When our soccer robot brakes hard, its nose can dip. Design the small glide that then meets the carpet before the printed corner block does.

The block's flat underside is 15 mm above the carpet and 22 mm deep fore and aft. An M4 threaded insert, 6 mm long, sits flush in the middle of that depth. Two 10 mm screw bores open 16 mm to either side of it and must stay reachable.

In normal running the glide must stay at least 8 mm clear of the carpet. In a dip it may carry half the robot's weight, 150 N, while sliding in any direction. No metal may touch the carpet, even after some wear. We need twelve a year.

Sliding in any direction calls for a round glide, and acetal slides well and wears slowly. It is turned from rod and parted off, which needs no tooling for twelve pieces.

At 14 mm across it stays inside the block's 22 mm depth and 4 mm clear of the screw bores. At 5 mm high it hangs 10 mm above the carpet. A 2 mm round on the lower edge lets it ride over the pile.

One countersunk M4 screw holds it. The countersink is 0.5 mm deeper than the head needs, but that doesn't keep a steel head off the carpet: the pile touches it once the glide has sunk in by 0.5 mm, and the round bears over its full width only at 2 mm. So the screw is a polyamide M4 x 10, whose head may touch the carpet and wear with the glide. The nearest metal is then the insert, 5 mm above the glide's lower face. The screw reaches 5.5 mm into the insert, and even with a friction of 0.5 the carpet drags at it with 75 N, which is 10 MPa on its 7.7 mm² core and little for polyamide. The round and the countersink meet at about 10 mm diameter. On soft carpet the ring outside that carries the load: 150 N on 75 mm² is 2 MPa, which is little for acetal.

The part in build123d (millimetres):

```python
"""Skid. It hangs under z = 0."""

from build123d import *

CLEAR = {2: 2.4, 3: 3.4, 4: 4.5, 5: 5.5, 6: 6.6, 8: 9}
COUNTERSINK = 2.24  # ISO 10642, in thread diameters
SKID_D = 14
SKID_H = 5
SKID_R = 2
SKID_SUNK = 0.5  # the pile still reaches the screw's head, so the screw is polyamide
DOWN = (Align.CENTER, Align.CENTER, Align.MAX)


def facing(point, way):
    """A place whose z axis points that way."""
    return Location(Plane(origin=point, z_dir=way))


def rims(part, *circles):
    """The circular edges of a round piece at these (diameter, z)."""
    return [e for e in part.edges().filter_by(GeomType.CIRCLE) if any(abs(2 * e.radius - d) < 0.01 and abs(e.arc_center.Z - z) < 0.01 for d, z in circles)]


with BuildPart() as skid:
    Cylinder(SKID_D / 2, SKID_H, align=DOWN)
    fillet(rims(skid, (SKID_D, -SKID_H)), SKID_R)
    with Locations(facing((0, 0, -SKID_H), (0, 0, -1))):
        CounterSinkHole(CLEAR[4] / 2, COUNTERSINK * 4 / 2 + SKID_SUNK, counter_sink_angle=90)

result = skid.part
```
